When an underwater vehicle gauges a ship's plating, this part sits round the tip of the ultrasonic probe, squares it to the steel and grips so that it doesn't slide.

Datum: centre of the swivel bearing behind it.
- Probe nose: M12 x 1, face 18 mm ahead, with a 1.5 mm soft membrane on it that must touch the hull just before anything hard does.
- The bearing's ball, 12 mm bore and 10 wide, is to be held between the probe's shoulder and this part.
- Race: opening 16.6 mm at its front face, 3.5 mm ahead. Holder ring: 39.5 mm across, front face 5 mm ahead. Both must clear at 15° of tilt.
- A light spring, 19.2 mm inside, 10.5 long as fitted, stands on the race and squares the part.
- Push: 300 N. Rough, fouled steel, sea water.
- 20 a year; whatever grips will wear.

A wide disc finds the plate's plane, so the foot is 49.5 mm across and 4 thick, its face level with the probe's. Its back lies 14 mm ahead of the centre, which leaves the spring its 10.5 mm. At 15° its back stays about 4 mm clear of the holder ring.

A hub reaches back to the ball and clamps it against the probe's shoulder as the M12 x 1 thread is tightened. It is only 14.2 mm across, because anything thicker would meet the race at 15°. A step of 18.8 mm centres the spring.

Ten M3 holes on a 42 mm circle take set screws as grip studs. Set 1.4 mm proud, they stand 0.1 behind the membrane, so the membrane touches first. On rough steel as few as three may touch, and where two of these lie opposite each other, they take half the push each, 150 N; that is only 150 / 4.47 = 34 N/mm² in an M3 screw's core. Worn ones are simply replaced. The face has a shallow recess, 19 mm across, round the probe.

It is turned from 316 bar, which resists sea water and knocks.

CAD program (CadQuery, mm):

```python
"""Probe foot. z = 0 is the back of the disc, 14 mm ahead of the swivel bearing's centre; +z points to the hull."""

import cadquery as cq

RING_Z = 570
RING_T = 10
BALL_BORE = 12
BALL_RACE_W = 7
RETURN_D = 21.6
RETURN_WIRE = 1.2
RETURN_L = 10.5
SHOE_D = 50
SHOE_T = 4
SHOE_HUB = 14.2
GRIPS = 10
GRIP_PCD = 42
SHOE_WELL, SHOE_WELL_DEEP = 19, 1
RACE_Z = (RING_T - BALL_RACE_W) / 2
SHOE_Z = RING_Z + RING_T - RACE_Z + RETURN_L

back, seat = RING_Z + RING_T - SHOE_Z, RETURN_D - 2 * RETURN_WIRE - 0.4

# disc
part = cq.Workplane("XY").circle((SHOE_D - 0.5) / 2).extrude(SHOE_T).edges("%CIRCLE").chamfer(0.5)

# spring seat and hub
part = part.faces("<Z").workplane().circle(seat / 2).extrude(1.5).faces("<Z").edges().chamfer(0.4)
part = part.faces("<Z").workplane().circle(SHOE_HUB / 2).extrude(-1.5 - back).faces("<Z").edges().chamfer(0.3)

# bore and well
part = part.faces(">Z").workplane().hole(BALL_BORE)  # M12 x 1
part = part.faces(">Z").workplane().circle(SHOE_WELL / 2).cutBlind(-SHOE_WELL_DEEP)
part = part.faces(">Z").edges(cq.selectors.RadiusNthSelector(0)).chamfer(0.5)

# grips
part = part.faces(">Z").workplane().polarArray(GRIP_PCD / 2, 0, 360, GRIPS).hole(3)  # M3

result = part
```
